Each of two lifting guard doors on a press is helped by a 500 N gas spring, and this bracket holds the spring's upper eye to the steel side plate of the frame; 80 a year. The eye's centre lies 60 mm out from the plate's face. The eye is 12 mm wide and 18 mm across, and turns on a shoulder screw, 8 x 12 mm with an M6 thread 11 mm long, whose axis is level and parallel to the plate. With the door shut the spring points down and outward, 21° from vertical, and it swings as the door rises. The eye must turn freely.

The screw runs parallel to the frame, so it needs a wall that stands out from the frame. An angle does that: one leg lies on the side plate and the other carries the screw.

I cut it from 8 mm S235 and bend it once. The thickness comes from the M6 thread, which gets 8 mm straight in the plate, with no nut to reach behind. Strength follows easily: the leg is 44 mm high in the direction of the force, and 500 N at 52 mm gives about 10 MPa.

The standing leg starts 6.2 mm from the eye's middle and ends 14 mm beyond the screw's axis. That leaves 0.2 mm between leg and eye, but a 12 mm shoulder puts the screw's head only 5.8 mm from the eye's middle on the other side. The eye then has no play, and the head can pinch it. The screw must become an 8 x 16, with two M8 washers 1.6 mm thick under its head: 16 - 12 - 3.2 leaves the eye 0.8 mm. The bracket stays as it is. The leg on the frame is 104 mm long, for a long weld that also resists the twist from the eye's offset. The bracket is painted together with the frame.

The part in build123d (millimetres):

```python
"""Stay bracket.

The origin is the middle of the spring's upper eye. x runs along the screw, y out from the side plate, whose face lies at y = -60.
"""

from build123d import *

UP = (0, 0, 1)
RIGHT = (1, 0, 0)
FAR = (0, 1, 0)
SHEET = 2  # default thickness in folded(); this bracket passes 8
FRAME_Y = 325
STAY_TOP = (FRAME_Y + 60, 1576)


def about(middle, size):
    return middle - size / 2, middle + size / 2


ADD = Mode.ADD
CUT = Mode.SUBTRACT
WAYS = {"X": RIGHT, "Y": FAR, "Z": UP}


def section_plane(axis, at):
    """Sections along X are drawn in (y, z), along Y in (x, z), along Z in (x, y)."""
    return {"X": Plane.YZ.offset(at), "Y": Plane.XZ.offset(-at), "Z": Plane.XY.offset(at)}[axis]


def outline(points, plane=Plane.XY):
    """A polygon; a third number rounds that corner, or chamfers it if it is negative."""
    with BuildSketch(plane) as s:
        Polygon(*[q[:2] for q in points], align=None)
        for u, v, r in (q for q in points if len(q) == 3 and q[2]):
            (fillet if r > 0 else chamfer)(s.vertices().sort_by_distance((u, v, 0))[0], abs(r))
    return s.sketch


def prism(points, axis, span, mode=ADD):
    extrude(outline(points, section_plane(axis, min(span))), abs(span[1] - span[0]), dir=WAYS[axis], mode=mode)


def rod(d, axis, span, *centres, mode=ADD):
    """Round bosses or bores along an axis."""
    with BuildSketch(section_plane(axis, min(span))) as s:
        with Locations(*(centres or [(0, 0)])):
            Circle(d / 2)
    extrude(s.sketch, abs(span[1] - span[0]), dir=WAYS[axis], mode=mode)


def inner_face(line, t):
    """The line t to the right of line, as it runs."""
    runs = [(Vector(*b) - Vector(*a)).normalized() for a, b in zip(line, line[1:])]
    normals = [Vector(r.Y, -r.X) for r in runs]
    mitres = [(a + b) / (1 + a.dot(b)) for a, b in zip(normals[:1] + normals, normals + normals[-1:])]
    return [(u + t * m.X, v + t * m.Y) for (u, v), m in zip(line, mitres)], [0, *(a.cross(b).Z for a, b in zip(runs, runs[1:])), 0]


def folded(line, axis, span, t=SHEET, mode=ADD):
    """Sheet that lies to the right of line, bent to an inside radius of one thickness (1.5 from 6 mm)."""
    (back, turns), r = inner_face(line, t), t * (1.5 if t >= 6 else 1)
    face = [(*q, turn and r + t * (turn < 0)) for q, turn in zip(line, turns)]
    back = [(*q, turn and r + t * (turn > 0)) for q, turn in zip(back, turns)]
    prism(face + back[::-1], axis, span, mode)


with BuildPart() as p:
    folded([(110, FRAME_Y - STAY_TOP[0]), (6.2, FRAME_Y - STAY_TOP[0]), (6.2, 14)], "Z", about(0, 44), 8)
    rod(6, "X", (6.2, 15), mode=CUT)  # M6

result = p.part
```
